Four functions of a hand-held remote are worked by one ring-shaped key that tips toward the side pressed. Heights are from the tops of four switch plungers, which stand 8 mm from the centre at 90° steps, need 2 N each and travel 0.25 mm. The key shows through a 23.4 mm hole in a housing face whose underside is 2.2 mm up and whose outside is 3.4 mm up. A 1.4 mm pin hangs from that face 12.5 mm from the centre, in line with one switch, to stop rotation. A separate 10.5 mm centre key, with a 12.1 mm flange between 0.9 and 1.8 mm up, works inside the ring and is kept in by it. 100,000 a year.

Tipping needs little room: 0.25 mm of travel at 8 mm from the centre is only 1.8°. The key is therefore 23 mm across in its 23.4 mm hole and stands 0.1 mm above the face.

It is an ABS moulding that parts under its flange. The flange is 0.8 mm wide and 0.9 mm thick. It lies 0.4 mm below the face's underside, which keeps the key in and still lets its far side rise. Four stems, 1.6 mm across at their tips, rest on the plungers, and the switches' own springs carry and return the key.

The 10.9 mm bore clears the centre key. A 12.5 mm rebate, 1.2 mm deep, takes that key's flange with 0.3 mm above it, so the centre key can be pressed alone but cannot fall out. A notch in the rim fits round the pin with 0.2 mm of play, which keeps the stems over their switches.

The part in OpenSCAD (millimetres):

```openscad
// Ring key. z runs up from the back of the remote, 6.1 below the tops of the plungers.

$fn = 96;

BOSS_DRAFT = 1;
PLAY = 0.2;
THIN_BOARD = 0.8;
SWITCH_H = 1.9;
REMOTE_H = 9.5;
KEY_X = 10;
RING_KEY_D = 23;
MIDDLE_KEY_D = 10.5;
REMOTE_BOARD_Z = 3.4;
KEY_Z = 7;
KEY_FLANGE = 0.9;
KEY_LAP = 0.8;
KEY_PITCH = 8;
REBATE_Z = 8.2;
STEM_D = 1.6;
KEY_PIN = 1.4;
KEY_PIN_R = 12.5;
eps = 0.01;

KEY_SPOTS = [for (a = [0:90:270]) [KEY_X + KEY_PITCH * cos(a), KEY_PITCH * sin(a)]];

// Drafted round posts or holes along z: d across at start, wider toward end.
module posts(d, start, end, spots = [[0, 0]], draft = BOSS_DRAFT) {
    high = abs(end - start);
    wide = d / 2 + high * tan(draft);
    for (p = spots)
        translate([p.x, p.y, min(start, end)])
            cylinder(
                h = high,
                r1 = end > start ? d / 2 : wide,
                r2 = end > start ? wide : d / 2
            );
}

// Drafted round post, d across at top, with its top edge rounded to radius r.
module rounded_post(d, top, bottom, r, draft = BOSS_DRAFT) {
    arc_x = d / 2 - r * (1 - sin(draft)) / cos(draft);
    steps = 24;
    rotate_extrude()
        polygon(concat(
            [[0, bottom], [d / 2 + (top - bottom) * tan(draft), bottom]],
            [for (i = [0:steps])
                let (a = draft + (90 - draft) * i / steps)
                [arc_x + r * cos(a), top - r + r * sin(a)]],
            [[0, top]]
        ));
}

module key(d, stems) {
    rounded_post(d, REMOTE_H + 0.1, KEY_Z, 0.3);
    posts(d + 2 * KEY_LAP, KEY_Z + KEY_FLANGE, KEY_Z);
    posts(STEM_D, REMOTE_BOARD_Z + THIN_BOARD + SWITCH_H, KEY_Z + eps, stems);
}

difference() {
    key(RING_KEY_D, [for (p = KEY_SPOTS) [p.x - KEY_X, p.y]]);
    posts(MIDDLE_KEY_D + 2 * PLAY, KEY_Z, REMOTE_H + 1);
    posts(MIDDLE_KEY_D + 2 * (KEY_LAP + PLAY), REBATE_Z, KEY_Z - eps);
    posts(KEY_PIN + 2 * PLAY, KEY_Z - eps, REMOTE_H, [[-KEY_PIN_R, 0]]);
}
```
